If a robot's turning axis overruns, a steel slider presses one of two rubber buffers; this part holds all three under the base's deck. The datum is the turning axis at the deck's underside, x to the rear. The slider moves round the axis between 40 and 60 mm radius, and is 25.5 mm deep. Its guide bar, 5 mm thick at 40 mm radius, extends 50° to each side. The buffers are 40 x 16 x 20 mm, lie on either side of the slider at 51 mm radius, and swell by 2.5 mm a side under 2.9 kN. The deck has M6 threads at x 25, y ±42 and 5 mm dowels, 6 mm long, at x 16, y ±45. A gear body of 37 mm radius lies inside, the base's wall at 73 mm, and a lug 13 mm wide hangs 14 mm down at the rear from 61.5 mm outward, with a like one 60° to each side of it. The part goes in through a 120 mm hole below. 1,000 a year.

The three moving pieces drop in from the deck's side, so every pocket can open upward and be milled in one clamping from 6061 flat bar. The deck then becomes the lid.

The housing is 31 mm high. Its pockets are 26 mm deep, which gives the slider 0.5 mm of play and leaves a 5 mm floor. The slider's way is cut 0.5 mm wide of it. Each buffer room is 21 mm across for the 16 mm buffer, so the rubber can swell, and 39.5 mm long, so it sits nipped by 0.5 mm. Toward the axis the slider's guide bar takes up to 2 mm of that width and passes 0.5 mm from the rubber, which rubs on it as it swells, so the bar must be greased; above the buffer 6 mm stay free.

Outside, the shape follows a 70 mm radius, 3 mm clear of the base's wall, and 37.5 mm inside, just clear of the gear. It is cut off at 100 mm width, which lets it through the 120 mm hole and keeps it 2.4 mm clear of the lugs at its sides. A notch at the rear clears the hanging lug. One dowel enters a round hole and the other a short slot, so the pair always fits.

The part in OpenSCAD (millimetres):

```openscad
// J1 stop housing.

$fn = 192;
EPS = 0.01;

J1_RANGE = [-160, 160];
J1_OVERRUN = 1;  // degrees from a soft limit to its buffer
LEFT = 1;
RIGHT = -1;
SLIP = 0.03;
DOWEL_SLOT = 1;
CLEAR_M6 = 6.6;
POINT = 140;  // drill point

DECK_T = 10;
DECK_PCD = 136;
STOP_R = 56;
STOP_NOSE_W = 14;
STOP_FLANK = 180 - J1_RANGE[1] - J1_OVERRUN;  // degrees from x to the slider's flanks; the buffer rooms are turned by as much
STOP_LUG_HALF = STOP_R * sin(STOP_FLANK) - STOP_NOSE_W / 2;
SLIDER_R = 60;
SLIDER_PLAY = 0.5;
GUIDE_R = 40;
GUIDE_T = 5;
J1_BUFFER_L = 40;
J1_BUFFER_W = 16;
J1_BUFFER_R = 51;
J1_BUFFER_NIP = 0.5;
J1_BUFFER_BULGE = 2.5;
STOP_BOX_R = 70;
STOP_BOX_FROM = 10;
STOP_BOX_W = 100;
STOP_BOX_H = 31;
STOP_BOX_DEPTH = 26;
STOP_BOX_CORNER = 4.1;
STOP_DOWEL_D = 5;
STOP_DOWEL_L = 16;
STOP_DOWEL_DEPTH = STOP_DOWEL_L - DECK_T + 1;

// Points of an arc, without its last one.
function arc(r, from, to, at = [0, 0], steps = 96) =
    [for (i = [0 : steps - 1]) let (a = from + (to - from) * i / steps) at + r * [cos(a), sin(a)]];

// A blind reamed hole from its mouth down.
module reamed_hole(d, depth) {
    core = (d - 0.2) / 2;
    drilled = depth + 1;
    tip = drilled + core / tan(POINT / 2);
    rotate_extrude()
        polygon([[0, EPS], [d / 2, EPS], [d / 2, -depth], [core, -depth], [core, -drilled], [0, -tip]]);
}

// A rectangular cut from its floor up, open at the top.
module pocket(length, width, height, radius) {
    linear_extrude(height + EPS)
        offset(r = radius)
            square([length - 2 * radius, width - 2 * radius], center = true);
}

// An arc with round ends that lies evenly about x, from its floor up.
module groove(radius, width, height, sweep) {
    a = sweep / 2;
    linear_extrude(height + EPS)
        polygon(concat(
            arc(radius + width / 2, -a, a),
            arc(width / 2, a, a + 180, radius * [cos(a), sin(a)]),
            arc(radius - width / 2, a, -a),
            arc(width / 2, 180 - a, 360 - a, radius * [cos(a), -sin(a)])
        ));
}

module stop_box_plan() {
    offset(r = 2) offset(delta = -2)
        intersection() {
            difference() {
                circle(STOP_BOX_R);
                circle(GUIDE_R - GUIDE_T / 2);
            }
            translate([STOP_BOX_FROM, -STOP_BOX_W / 2])
                square([STOP_BOX_R, STOP_BOX_W]);
        }
}

module stop_box_cuts() {
    // slider way
    translate([0, 0, -STOP_BOX_DEPTH])
        groove((GUIDE_R + SLIDER_R) / 2 + SLIDER_PLAY, SLIDER_R - GUIDE_R, STOP_BOX_DEPTH, 78);

    // guide way
    translate([0, 0, -STOP_BOX_DEPTH])
        groove(GUIDE_R - GUIDE_T / 2 + SLIDER_PLAY, 2 * GUIDE_T, STOP_BOX_DEPTH, 160);

    // buffer rooms
    for (hand = [LEFT, RIGHT])
        rotate(hand * STOP_FLANK)
            translate([J1_BUFFER_R, hand * ((J1_BUFFER_L - J1_BUFFER_NIP) / 2 - STOP_LUG_HALF), -STOP_BOX_DEPTH])
                rotate(hand * 90)
                    pocket(J1_BUFFER_L - J1_BUFFER_NIP, J1_BUFFER_W + 2 * J1_BUFFER_BULGE, STOP_BOX_DEPTH, STOP_BOX_CORNER);

    // notch for the base's lug
    translate([DECK_PCD / 2, 0, -16])
        pocket(28, 20, 16, STOP_BOX_CORNER);

    // screw holes
    for (y = [-42, 42])
        translate([25, y, -STOP_BOX_H - EPS])
            cylinder(d = CLEAR_M6, h = STOP_BOX_H + 2 * EPS);

    // A reamed hole locates, and a slot that points toward it clocks.
    translate([16, -45, 0])
        reamed_hole(STOP_DOWEL_D, STOP_DOWEL_DEPTH);
    translate([16, 45, -STOP_DOWEL_DEPTH])
        rotate(90)
            pocket(STOP_DOWEL_D + DOWEL_SLOT, STOP_DOWEL_D + SLIP, STOP_DOWEL_DEPTH, 1.6);
}

module housing() {
    difference() {
        translate([0, 0, -STOP_BOX_H])
            linear_extrude(STOP_BOX_H)
                stop_box_plan();
        stop_box_cuts();
    }
}

housing();
```
